We need a finger lever for the locking ring of a robot tool's coupling. The ring is Ø33 outside, of 420 stainless, and gets its hardening heat after the lever is on. Measured along its axis from the tool's boss face, its full diameter runs from 4.8 to 28.9 mm, and a Ø37.5 rim starts at 29.

A Ø2.5 pin, 8 mm long, stands radially in the ring 11 mm from the boss face, from 12.5 to 20.5 mm radius. It also sets the lever's place. A Ø2.6 hole for a detent ball goes through the ring's wall 8.1 mm from the boss face, 30° round from the pin.

A gloved finger pushes sideways with 40 N to swing it through 90°. The joint to the ring must be permanent and leave no crevice that holds blood. Stay within 45 mm of the axis and between boss face and rim. Ten are needed a year.

The lever goes through the ring's hardening heat, so I make it of the same 420 steel and braze it on in that furnace cycle. It is milled from the solid.

Its foot is a Ø33 saddle, 21 mm wide and up to 18.1 mm long. The push makes 40 N × 38 mm = 1.5 Nm, or 92 N at the ring's surface. Spread over some 350 mm² of braze that is about 0.3 MPa in shear, and the filler closes the crevice.

The foot keeps off the ring's Ø2.6 hole. If its corners sloped forward beside the fin, one would cover some 70% of that hole, which leaves a pocket for blood and lets filler run into the ball's seat. So on both sides of the fin the foot starts 10.4 mm from the boss face, 1 mm clear of the hole, and only the fin reaches further forward. That still leaves the 350 mm² of braze.

The fin rises to 38 mm radius. Its flat sides taper from 12 mm thick at the ring to 4 mm at the tip, and from some 16.5 to 5.8 mm in width, so a cutter can step down it from the tip. Its long edges are rounded by 1 mm for the glove. So are the edges round its end face: left sharp, just where the finger pushes, they could cut the glove. A Ø2.55 radial hole takes the pin, which holds the lever in place while it is brazed.

CAD program (build123d, mm):

```python
"""Lever."""

import math
from build123d import *

COUPLING_L = 31
SLEEVE_D = 33
FIN = [(15, 6.2, 23, 12), (38, 13.2, 19, 4)]  # radius, front, rear, thickness; the saddle trims its root
FIN_EDGE_R = 1
FOOT_R = 18  # the foot's outside
RIB_W, RIB_TOP, RIB_FRONT, RIB_REAR, RIB_EDGE_R = 21, 13, 10.4, 24.5, 1.5  # the front stays 1 clear of the ring's ball hole
STOP_HOLE_D = 2.55
STOP_L = 8
STOP_Z = 11
STOP_TIP_R = 12.5


def polar(r, angle):
    return r * math.cos(math.radians(angle)), r * math.sin(math.radians(angle))


def radial(angle, z, r=0):
    """The plane at radius r from the coupling's axis, facing outward."""
    return Plane(origin=(*polar(r, angle), z), x_dir=(0, 0, 1), z_dir=(*polar(1, angle), 0))


def rod(plane, d, length, at=(0, 0), lead_in=0):
    """A round bar, or the room of a hole, from a plane along its normal."""
    with BuildPart() as bar:
        with BuildSketch(plane):
            with Locations(at):
                Circle(d / 2)
        extrude(amount=length)
        if lead_in:
            chamfer(bar.edges().filter_by(GeomType.CIRCLE), lead_in)
    return bar.part


def foot_outline():
    """The lever's foot, seen from its tip: a rib stands out on each side of the fin."""
    side = [(RIB_W / 2, RIB_FRONT), (RIB_W / 2, RIB_REAR)]
    with BuildSketch() as foot:
        Polygon(*side, *((-y, z) for y, z in reversed(side)), align=None)
        fillet(foot.vertices(), FIN_EDGE_R)
    return foot.sketch


def fin():
    """The fin, with its long edges and those round its end face rounded for the glove."""
    with BuildPart() as part:
        for r, front, rear, thickness in FIN:
            with BuildSketch(Plane.YZ.offset(r)):
                with Locations((0, (front + rear) / 2)):
                    Rectangle(thickness, rear - front)
        loft()
        fillet(part.edges().sort_by(Axis.X)[4:], FIN_EDGE_R)  # all but the root's four
    return part.part


with BuildPart() as lever:
    extrude(Plane.YZ.offset(FOOT_R) * foot_outline(), amount=RIB_TOP - FOOT_R)
    with BuildSketch():
        RectangleRounded(2 * FOOT_R, RIB_W, RIB_EDGE_R)
    extrude(amount=COUPLING_L, mode=Mode.INTERSECT)
    add(fin())
    add(rod(Plane.XY, SLEEVE_D, COUPLING_L), mode=Mode.SUBTRACT)  # the saddle that sits on the sleeve
    add(rod(radial(0, STOP_Z), STOP_HOLE_D, STOP_TIP_R + STOP_L), mode=Mode.SUBTRACT)

result = lever.part
```
